The servo that moves a drone's right aileron needs a seat inside the wing, reached through an opening in the thin lower skin. Measure from the aileron's hinge line and from the plane of the servo's arm.

The servo's case is 10 mm thick, 30 mm along the chord and 35 mm along the span, and lies inboard of its arm. Its two ears are 2 mm thick, in the case's middle plane, with holes 28 and 66 mm ahead of the hinge and 22 mm inboard. That plane runs through the hinge line, falls 4.1 degrees toward the nose and lies 6.2 mm above the cover's outer face. A flush cover, 48 mm along the span by 47 mm, reaches from 42 mm inboard to 6 mm outboard. It presses on the ears from below, under the same two 2.2 mm screws.

The skins stand about 27 mm apart ahead of the bay and 18 mm behind it; a rear spar passes 14 mm ahead of the hinge. Foam 3 mm thick lines both skins, but is cut away from 45.5 mm inboard to 9.5 mm outboard, and from 76.5 mm ahead of the hinge aft. The servo's lead arrives from inboard. Peak torque is 1.5 N m, on an arm 16 mm long that moves the aileron by a pushrod along the chord. We need 30 a year.

The piece must seat the servo and also stiffen a large hole in a thin skin. I make it a ring, bonded to both skins, so that it closes the cut edge into a box. Its top and bottom follow two curved surfaces that aren't parallel, so it is sintered from PA12.

The walls are 2 mm thick round a room of 49 x 48 mm, which leaves the cover 0.5 mm on each side. The outside measures 53 x 52 mm and still clears the rear spar.

Two posts, 7 mm wide, grow out of the walls and end on the upper faces of the ears. The cover clamps the ears against them, so the servo can't rock. At peak torque the ears, held 38 mm apart, carry 1.5 / 0.038 = 39 N each, one up against its post and the other down on its screw. The pushrod's force of 1.5 / 0.016 = 94 N also goes across the screws: 94 / 2 = 47 N each along the chord and, since the arm stands 22 mm outboard of them, 94 x 0.022 / 0.038 = 54 N each along the span, together 72 N. The screws have 2.7 mm of full thread each in the posts and press on them with 72 / (2.2 x 2.7) = 12 MPa on average. But the ears' middle lies 1 mm below the posts, which tips the screws: where they enter the posts, the pressure peaks at 12 x (4 + 6 x 1 / 2.7) = 75 MPa, and PA12 bears about 48. Friction under the cover helps, but I don't count on it, as the plastic creeps. So the frame as drawn is too weak here: the screws must be 13 mm long instead of 9.5, and their pilot holes 9 mm deep in the posts instead of 5.2. With 6.2 mm of full thread the peak falls to 72 / (2.2 x 6.2) x (4 + 6 x 1 / 6.2) = 26 MPa. Their pilot holes are 1.8 mm, so the screws cut their own thread.

A 16 x 6 mm slot in the inboard wall lets the lead in.

CAD program (CadQuery, mm):

```python
"""Right servo frame, drawn in its place in the wing.

x = 0 is the aircraft's centreline, with the right wing toward -x; y runs aft, and z up from the wing's chord plane.
The servo's arm moves in the plane x = -1180, and the aileron's hinge line lies at y = 292, z = 5.
"""

import math
import cadquery as cq

BOND = 0.15  # glue line between bonded pieces
SEAM = 0.5  # gap at a transport joint or round a hatch
WING_ROWS = [
    (50, -288, 410, 0, 0.18, 0.92), (100, -275, 410, 0, 0.36, 0.88), (125, -249, 406, 0, 0.46, 0.88), (155, -219, 402, 0, 0.55, 0.89),
    (240, -168, 393, 0, 0.75, 0.94), (340, -138, 385, 0, 0.9, 0.98), (480, -111, 376, 0, 1, 1), (655, -81, 365, 0, 1, 1),
    (760, -62, 358, 0, 1, 1), (1000, -18, 358, 0, 1, 1), (1400, 56, 358, 0, 1, 1), (1750, 123, 358, 0, 1, 1), (1900, 151, 358, 0, 1, 1),
    (2020, 192, 369, 17, 1, 1), (2120, 248, 388, 38, 1, 1), (2200, 312, 410, 64, 1, 1), (2246, 364, 430, 87, 1, 1), (2266, 414, 441, 100, 1, 1)]
WING_FOIL = {1: (0.205, 0.205, 0.205), -1: (0.14, 0.045, 0.02)}  # upper and lower surface: weights at nose, middle and tail
WING_EDGE, WING_SKINS = 0.5, {1: 0.6, -1: 0.5}
UNDER_SKIN = 0.05  # what is bonded inside a formed skin lies this far under it
AILERON_S0, AILERON_S1, AILERON_Y, AILERON_H = 760, 1600, 292, 5
LINK = 38
SERVO_T = 10
SERVO_OFF = 9
EAR_PITCH = 38
COVER_W, COVER_X0, COVER_X1, COVER_T = 47, -42, 6, 1.2
EAR_X = -22
COVER_Y = -LINK - SERVO_OFF


def block(x0, x1, y0, y1, z0, z1):
    return cq.Workplane("XY", origin=(x0, y0, z0)).box(x1 - x0, y1 - y0, z1 - z0, centered=False)


def pocket(x0, x1, y0, y1, r, z0, z1):
    """A block whose upright edges are rounded."""
    return block(x0, x1, y0, y1, z0, z1).edges("|Z").fillet(r)


def row_at(rows, at):
    """The row at any place, on curves that pass through the given rows and never overshoot them."""
    rates = [[(v - u) / (b[0] - a[0]) for u, v in zip(a, b)] for a, b in zip(rows, rows[1:])]
    slopes = [rates[0], *([2 * p * q / (p + q) if p * q > 0 else 0 for p, q in zip(a, b)] for a, b in zip(rates, rates[1:])), rates[-1]]
    k = min(max(sum(r[0] <= at for r in rows) - 1, 0), len(rows) - 2)
    h = rows[k + 1][0] - rows[k][0]
    t = (at - rows[k][0]) / h
    return [(1 + 2 * t) * (1 - t) ** 2 * a + t * (1 - t) ** 2 * h * p + t * t * (3 - 2 * t) * b + t * t * (t - 1) * h * q
            for a, b, p, q in zip(rows[k], rows[k + 1], slopes[k], slopes[k + 1])]


def height(s, y, side, inset=0.0):
    """Of the wing's upper (1) or lower (-1) surface, or of a surface that lies inset under the skin's inner face."""
    if inset:
        inset += WING_SKINS[side]
        return height(s, y, side) - side * inset * math.hypot(1, (height(s, y + 0.05, side) - height(s, y - 0.05, side)) * 10)
    _, lead, trail, rise, nose, full = row_at(WING_ROWS, s)
    u, (a, b, c) = max((y - lead) / (trail - lead), 0), WING_FOIL[side]
    weight = a * (nose if side > 0 else full) * (1 - u) ** 2 + full * (2 * b * u * (1 - u) + c * u * u)
    return rise + side * ((trail - lead) * math.sqrt(u) * (1 - u) * weight + WING_EDGE * u)


def closes(s, inset):
    """Where the room under a wall has narrowed to 1.5 mm, ahead of the trailing edge."""
    lead, trail = row_at(WING_ROWS, s)[1:3]
    wide, narrow = lead + 0.4 * (trail - lead), trail
    for _ in range(24):
        y = (wide + narrow) / 2
        wide, narrow = (y, narrow) if height(s, y, 1, inset) - height(s, y, -1, inset) > 1.5 else (wide, y)
    return wide


def section(s, inset, front):
    """The room inside the skins at one station, from front behind the leading edge."""
    lead = row_at(WING_ROWS, s)[1]
    v0, v1 = math.sqrt(front), math.sqrt(closes(s, inset) - lead)
    ys = [lead + (v0 + (v1 - v0) * k / 14) ** 2 for k in range(15)]
    upper, lower = ([cq.Vector(s, y, height(s, y, side, inset)) for y in ys[::side]] for side in (1, -1))
    return cq.Wire.assembleEdges([
        cq.Edge.makeSpline(upper, parameters=list(range(15))),
        cq.Edge.makeLine(upper[-1], lower[0]),
        cq.Edge.makeSpline(lower, parameters=list(range(15))),
        cq.Edge.makeLine(lower[-1], upper[0]),
    ])


# A servo's frame: the hinge line, tipped so that the cover lies flush in the skin below it
AILERON_X = (AILERON_S0 + AILERON_S1) / 2
depth = AILERON_H - height(AILERON_X, AILERON_Y + COVER_Y, -1) + BOND
tip = math.degrees(math.asin((depth - SERVO_T / 2 - COVER_T) / -COVER_Y))
AILERON_BAY = cq.Location((AILERON_X, AILERON_Y, AILERON_H), (1, 0, 0), tip)

# The wall round a servo, the pocket in it with the posts for the ears, and the screws' pilot holes
x0, x1 = COVER_X0 - SEAM, COVER_X1 + SEAM
half = COVER_W / 2 + SEAM
ears = [(EAR_X, COVER_Y + y * EAR_PITCH / 2) for y in (-1, 1)]

wall = pocket(x0 - 2, x1 + 2, COVER_Y - half - 2, COVER_Y + half + 2, 5, -20, 30)
room = pocket(x0, x1, COVER_Y - half, COVER_Y + half, 3, -25, 35)
for k, (x, y) in enumerate(ears):
    room = room.cut(block(x - 3.5, x + 3.5, y - 3.5 - 4 * (k == 0), y + 3.5 + 4 * k, 1, 40))
pilots = cq.Workplane("XY").pushPoints(ears).circle(1.8 / 2).extrude(6.2)

piece = (
    wall.cut(room)
    .cut(pilots)
    .cut(block(COVER_X0 - 6, COVER_X0, COVER_Y - 8, COVER_Y + 8, -3, 3))
)

# Trimmed to the room inside the wing's skins
inside = cq.Solid.makeLoft([section(AILERON_X + x, UNDER_SKIN, 4) for x in (-60, -20, 20)])
left = cq.Workplane(obj=piece.val().moved(AILERON_BAY)).intersect(cq.Workplane(obj=inside))

result = left.mirror("YZ")
```
